An optical encoder needs a body that carries its spindle's two bearings, each 12 x 21 x 5 mm and preloaded against the other with 15 N, and its sensor, so that the sensor keeps a gap of 0.4 mm to the disc. Take the flat face toward the disc as datum: the sensor's board lies on it, with M2 screws at 24 mm radius, at 227° and 313°, and so does a dust ring 60 mm across, with M2 screws at 26 mm radius, at 45°, 135°, 210° and 330°. The rear bearing is flush with this face, and 12.2 mm in front of it a thin spring plate is held by two M3 x 5 screws at ±14.5 mm on the 0° line. Loads are a few newtons, the temperature reaches 95 °C, and 12,000 are built a year.

The sensor's gap depends on how square the board's face is to the bearings. I therefore turn the part from 6061-T6 bar and cut that face and both bearing seats in one setting. A casting would need the same cuts.

The seats are 21.02 mm across, which leaves 0.01 mm all round for retaining compound. Between them stands a land 1 mm wide with an 18 mm bore. Each outer ring rests against it, so the inner rings can be pushed toward each other for the preload.

The rear is a plate 60 mm across and 4 mm thick, the size of the dust ring, with M2 threads right through. The front is a boss 37 mm across. That leaves 2.5 mm of metal on both sides of each M3 hole, toward the bearing and toward the outside. The M3 threads are 5.5 mm deep and blind.

CAD program (FreeCAD, mm):

```python
"""Encoder housing.

z runs along the spindle, toward the front; the brief's datum, the flat face toward the disc, is at z = -161.
"""

import math
import FreeCAD as App
import Part
from FreeCAD import Vector

BOND_GAP = 0.02  # for retaining compound
SPIGOT_L = 5.5  # from JOINT_Z back to the spring plate's front face
JOINT_Z = -143
ENCODER_BEARING = (12, 21, 5)  # 6801
GIMBAL_Z = JOINT_Z - SPIGOT_L
GIMBAL_T = 0.3
GIMBAL_THREAD = 5.5
GIMBAL_INNER_R = 14.5
ENCODER_FRONT = GIMBAL_Z - GIMBAL_T
ENCODER_DECK = -161
ENCODER_D = 60
ENCODER_PLATE_T = 4
ENCODER_BOSS_D = 37
ENCODER_LAND = (18, 1)  # bore and width; it parts the outer rings, so that the bearings can be preloaded back to back
POST_R = 26
POST_ANGLES = [45, 135, 210, 330]
DETECTOR_SCREW_R = 24
DETECTOR_SCREW_ANGLES = [227, 313]


def polar(r, angle):
    return r * math.cos(math.radians(angle)), r * math.sin(math.radians(angle))


def half_section(*points):
    """The face that is revolved about z, from its (radius, z) corners."""
    corners = [Vector(r, 0, z) for r, z in points]
    return Part.Face(Part.makePolygon(corners + corners[:1]))


CORE_HOLE = {3: 2.5, 4: 3.3, 6: 5}


def run_out(d):
    """Drilled length under a blind thread."""
    return 2 * (d - CORE_HOLE[d])


def blind_holes(places, d, mouth, depth, way):
    """Tapped holes along z, each with the drill's run-out and point."""
    core, floor = CORE_HOLE[d], depth + run_out(d)
    steps = [(0, 0), (d / 2, 0), (d / 2, depth), (core / 2, depth), (core / 2, floor), (0, floor + 0.182 * core)]
    hole = half_section(*[(r, mouth + way * z) for r, z in steps]).revolve(Vector(0, 0, 0), Vector(0, 0, 1), 360)
    return [hole.translated(Vector(x, y, 0)) for x, y in places]


GIMBAL_INNER = [(GIMBAL_INNER_R, 0), (-GIMBAL_INNER_R, 0)]
POSTS = [polar(POST_R, a) for a in POST_ANGLES]
DETECTOR_HOLES = [polar(DETECTOR_SCREW_R, a) for a in DETECTOR_SCREW_ANGLES]
ENCODER_LAND_Z = ENCODER_DECK + ENCODER_BEARING[2]
ENCODER_BEARINGS_Z = [ENCODER_DECK, ENCODER_LAND_Z + ENCODER_LAND[1]]
HOUSING_R = (ENCODER_BEARING[1] + BOND_GAP) / 2
HOUSING_REAR_SEAT = [(HOUSING_R + 0.3, ENCODER_DECK), (HOUSING_R, ENCODER_DECK + 0.3), (HOUSING_R, ENCODER_LAND_Z), (ENCODER_LAND[0] / 2, ENCODER_LAND_Z)]
HOUSING_FRONT_SEAT = [(HOUSING_R + 0.3, ENCODER_FRONT), (HOUSING_R, ENCODER_FRONT - 0.3), (HOUSING_R, ENCODER_BEARINGS_Z[1]), (ENCODER_LAND[0] / 2, ENCODER_BEARINGS_Z[1])]
HOUSING_OUTSIDE = [(ENCODER_BOSS_D / 2 - 0.3, ENCODER_FRONT), (ENCODER_BOSS_D / 2, ENCODER_FRONT - 0.3), (ENCODER_BOSS_D / 2, ENCODER_DECK + ENCODER_PLATE_T),
                   (ENCODER_D / 2, ENCODER_DECK + ENCODER_PLATE_T), (ENCODER_D / 2, ENCODER_DECK)]

profile = half_section(*HOUSING_REAR_SEAT, *HOUSING_FRONT_SEAT[::-1], *HOUSING_OUTSIDE)
housing = profile.revolve(Vector(0, 0, 0), Vector(0, 0, 1), 360)
housing = housing.cut([Part.makeCylinder(1, ENCODER_PLATE_T, Vector(x, y, ENCODER_DECK)) for x, y in POSTS + DETECTOR_HOLES])  # M2
housing = housing.cut(blind_holes(GIMBAL_INNER, 3, ENCODER_FRONT, GIMBAL_THREAD, -1))

result = housing
Part.show(result)
```
